- One of two side supports under the stool that carries an extruder's screen changer.
- Datum: the rail's top for height, the face of an upright stand plate for length.
- Below: a rail of 80 mm wide tube, its corners rounded to a radius of 12 mm. The support's middle stands 12 mm in from the rail's outer side. Above: the stool's plate, 123 mm long from the stand's face, its underside 89 mm over the rail.
- The site's earth conductor comes from outside and is screwed to the rail on the inner side of this support. Its M10 screw stands 16 mm from the stand's face and 28 mm inward from the support's middle, with a 20 mm washer.
- Load: changer, die and the cutter that hangs on them, about 330 kg by estimate. They reach out beyond the stool, and with a share of the barrel press with up to 2.5 kN on each support.
- The changer slides lengthwise on the stool as the barrel heats up.
- 240 a year, for left and right.

The support has to fill 89 mm between rail and stool and still let an earth conductor through. A plate on edge does both. It is 15 mm S235, 123 mm long like the stool's plate, and is welded above and below.

It stands along the machine. The friction of the changer, as it moves with the heat, then acts in the plate's own plane, where it is stiffest.

An arch, 42 mm wide and 40 mm high, is cut into the lower edge beside the earth screw, so the conductor passes straight to the rail. Its upper corners have a radius of 10 mm. Beside the arch 81 mm of the length still stands on the rail, but only with the inner half of the thickness, as the rail's corner rounds away under the outer half: 2,500 N / (81 x 7.5 mm) is 4.1 MPa, which is little for S235. The outer weld has to fill the gap there, which grows to 2.6 mm at the plate's face. Above it 49 mm of plate remains.

The plate is the same from both faces, so one cut part serves left and right.

The model, in CadQuery:

```python
"""Stool cheek, where it stands in the machine: the rail's top is at z = 250, the stand's face at x = 1988, and y = 0 is the middle of the plate's thickness."""

import cadquery as cq

FRAME_Z = (110, 250)
STOOL_X = (1865, 1988)
STOOL_Z = (339, 354)
ARCH_X = (1930, 1972)
ARCH_H = 40

cheek = (
    cq.Workplane("XY", origin=(STOOL_X[0], -7.5, FRAME_Z[1]))
    .box(STOOL_X[1] - STOOL_X[0], 15, STOOL_Z[0] - FRAME_Z[1], centered=False)
)

arch = (
    cq.Workplane("XY", origin=(sum(ARCH_X) / 2, 0, FRAME_Z[1]))
    .box(ARCH_X[1] - ARCH_X[0], 15, 2 * ARCH_H)
    .edges("|Y")
    .fillet(10)
)

result = cheek.cut(arch)
```
